Inside a robot's first joint, a 12 mm bundle of wires and an air hose must pass up through the middle of greased, turning gears. It needs a fixed, smooth way that keeps the grease off.

Take the underside of the fixed gear plate as z = 0, upwards positive. The plate is 10 mm thick, with a 35 mm bore and four M3 threads on a 46 mm circle at 45°. A rotary seal for a 35 mm shaft turns round your part between z = 89 and 96. Above the seal the turning hub has a 38 mm bore and ends at z = 123.

The joint turns ±180° at up to 300°/s, and the bundle twists with it. We make 200 joints a year.

The seal decides the outside: 35 mm, less 0.04 mm so that it slides into the plate's bore. I turn it in 6061-T6 and hard anodise it, because a bare aluminium track would wear under the lip. A coat 0.05 mm thick grows half outward and adds 0.05 mm to the diameter, so I turn the outside to 34.91 mm to finish at 34.96 mm. The track is then polished to Ra 0.2 to 0.8 µm, with no spiral marks left from turning, or the lip would wear and leak. At 300°/s the lip rubs at only 5.24 × 17.5 = 92 mm/s.

A 30 mm bore leaves a wall of 2.5 mm and gives the 12 mm bundle room to twist freely. The tube rises 123 mm and ends level with the hub, so the wires can't rub on the hub; the gap to the hub's bore is 1.5 mm. Both mouths are chamfered for the wires, by 2 mm below and 1 mm above.

At the bottom a flange 54 mm across and 3 mm thick bears on the plate, with four 3.4 mm holes. It goes on with liquid sealant, and its screws with thread lock, so that no grease creeps out past the tube or through the plate's threads. The whole part goes in and out from below.

The part in CadQuery (millimetres):

```python
"""J1 cable tube. z = 0 lies 96 mm above the underside of the gear plate."""

import cadquery as cq

PLAY = 0.02
HUB_TOP = 23
PLATE_BACK = -56
TUBE_D = 35
TUBE_BORE = 30
TUBE_FLANGE = 54
J1_DROP = 40  # the gear plate of J1 lies this much lower than those of the other joints

drop = J1_DROP
seat, top, r = PLATE_BACK - drop, HUB_TOP + 4, TUBE_D / 2 - PLAY

flange = (
    cq.Workplane("XY", origin=(0, 0, seat - 3))
    .circle(TUBE_FLANGE / 2)
    .extrude(3)
    .edges("%CIRCLE")
    .chamfer(0.3)
)

tube = (
    flange.faces(">Z")
    .workplane()
    .circle(r)
    .extrude(top - seat)
    .faces(">Z")
    .workplane()
    .hole(TUBE_BORE)
    .faces(">Z")
    .edges()
    .chamfer(1)
    .faces("<Z")
    .edges(cq.selectors.RadiusNthSelector(0))
    .chamfer(2)
)

tube = (
    tube.faces("<Z")
    .workplane()
    .polarArray(23, 45, 360, 4)
    .hole(3.4, 3)
)

result = tube
```
